On one flank of a crimping press, this plate shows where to set a sliding lug seat for each of eight cable sizes. The seat carries a fine index line that travels to the left along the plate's upper edge, 4 mm behind the face of the flank. From the line's home position, the settings lie at 1, 2.5, 4, 5.5, 7, 8.5, 10.5 and 12.5 mm. The flank is flat steel with four 2 mm holes for round-headed rivets, at the corners of a rectangle 40 mm long and 13.5 mm high, centred 7.5 mm along from home and 11 mm below the edge. It must stay readable through rain, dust and rubbing; 3,000 are wanted each year.

Marks that must survive rubbing should be cut in, not printed. The plate is 0.8 mm aluminium 5052-H32, engraved and cut out in one laser set-up, then anodised, so it needs no tooling of its own.

It measures 47 × 22 mm, which leaves metal around the four rivet holes. These are 2.3 mm, so the 2 mm rivets go in even if the holes in the flank are slightly off.

Most settings are only 1.5 mm apart, too close to tell apart easily. Each tick therefore starts at the edge, exactly beside the index line's place, runs straight for 7 mm and then fans out to a 4.5 mm pitch. The line lies 4.8 mm behind the plate's face, so the user must look square on: seen from 9° to one side, it seems 0.75 mm off, half a step. The ticks are 0.3 mm wide and 0.3 mm deep, leaving 0.5 mm of metal beneath. They carry no numbers, so the user has to count them; the plate has free space below the ticks where sizes could be engraved.

CAD program (OpenSCAD, mm):

```openscad
// Upper scale. The origin is the middle of the plate's back. The upper edge is at -Y,
// and the index line travels toward +X from its home at x = -7.5.
// NOSE_TIP, VEE_X, INDEX_X and PLATE_X are places along the press, with the seat at home.

$fn = 96;

NOSE_TIP = 116.5;
VEE_X = 118;
INDEX_X = 121;
PLATE_X = 128.5;
PLATE_W = 47;
PLATE_H = 22;
PLATE_T = 0.8;
GAPS = [2.5, 4, 5.5, 7, 8.5, 10, 12, 14];  // between the press's nose and the seat's vee, one for each cable size; 1.5 at home
TICK_W = 0.3;
TICK_DEEP = 0.3;
TICK_PITCH = 4.5;
TICK_ROWS = [0, 7, 12, 14];
RIVET_GRID = [40, 13.5];
RIVET_HOLE = 2.3;

side = 1;
eps = 0.01;

// Each tick starts beside the seat's index line and fans out.
function ticks(side) = [
    for (k = [0 : len(GAPS) - 1])
        let (
            a = INDEX_X + GAPS[k] - (VEE_X - NOSE_TIP) - PLATE_X,
            b = (k - (len(GAPS) - 1) / 2) * TICK_PITCH,
            xs = [a, a, b, b]
        )
        [for (i = [0 : 3]) [xs[i], side * (TICK_ROWS[i] - PLATE_H / 2)]]
];

module stroke(points, width) {
    for (i = [0 : len(points) - 2])
        hull() {
            translate(points[i]) circle(d = width);
            translate(points[i + 1]) circle(d = width);
        }
}

module plate() {
    difference() {
        linear_extrude(PLATE_T)
            difference() {
                square([PLATE_W, PLATE_H], center = true);
                for (x = [-1, 1], y = [-1, 1])
                    translate([x * RIVET_GRID[0] / 2, y * RIVET_GRID[1] / 2])
                        circle(d = RIVET_HOLE);
            }
        translate([0, 0, PLATE_T - TICK_DEEP])
            linear_extrude(TICK_DEEP + eps)
                for (tick = ticks(side))
                    stroke(tick, TICK_W);
    }
}

plate();
```
